An aluminium control knob has a plain 9 mm bore, but the potentiometer shaft it must turn is splined; this part fills the gap between them. The shaft is 6 mm across its 18 teeth, which are 0.3 mm deep and 8.5 mm long. A 1 mm slot splits it from the tip to beyond the splines, so the tip can spring. The core stays in the knob for good, while the knob pushes on and pulls off the shaft by hand. It carries finger torque, including turns against the end stops, indoors at 5 to 40 °C. One goes in each of 3,000 units a year.

The core must be held hard by the knob and lightly by the shaft. Acetal suits both: it gives a little under a press fit and slides well on metal. A plain ring like this is quick to turn from bar, and a broach cuts the splines. The outside is knurled and 9.09 mm across, 0.09 mm over the knob's bore, with a 0.3 mm chamfer to start it. Once in the knob, the splined hole should be 0.04 mm smaller than the shaft, so the split tip closes slightly and springs back against it, which takes up play. But pressing the core into the knob closes the hole, by up to about 0.1 mm, less what the knurl's crests take up by crushing. A hole broached to 5.96 mm could then end up 0.14 mm smaller than the shaft, over three times the squeeze I want, and the knob might not come off by hand. So the loose core's hole is 6.06 mm across, which the full closing brings down to 5.96 mm. If it closes by less than 0.06 mm, though, the knob is loose on the shaft. Before the broach is ordered, trial cores with a plain 5.7 mm hole must therefore be pressed into knobs and the closing measured; the measured figure then replaces the 0.1 mm in the program, and the broach is ordered to the size that this gives. I make the core 5.5 mm long, not the full 8.5 mm, so that it grips only the end of the shaft, where the slot lets it spring most. The wall between hole and knob is about 1.5 mm.

The model, in CadQuery:

```python
"""Knob core."""

import math

import cadquery as cq

LEAD_IN = 0.3
CORE_D = 9
CORE_H = 5.5
CORE_FIT = 0.09
SPLINE_D = 6
SPLINE_H = 0.3
SPLINE_FIT = 0.04  # squeeze on the shaft, once the core is in the knob
CLOSING = 0.1  # the most that the press into the knob closes the hole; trial cores settle it


def splines(d):
    """The outline of an 18-tooth potentiometer shaft."""
    points = []
    for k in range(36):
        r = d / 2 - SPLINE_H * (k % 2)
        a = math.radians(10 * k)
        points.append((r * math.cos(a), r * math.sin(a)))
    return points


bore = cq.Workplane("XY").polyline(splines(SPLINE_D - SPLINE_FIT + CLOSING)).close().extrude(CORE_H)

result = (
    cq.Workplane("XY")
    .circle((CORE_D + CORE_FIT) / 2)
    .extrude(CORE_H)
    .faces(">Z")
    .edges()
    .chamfer(LEAD_IN)
    .cut(bore)
)
```
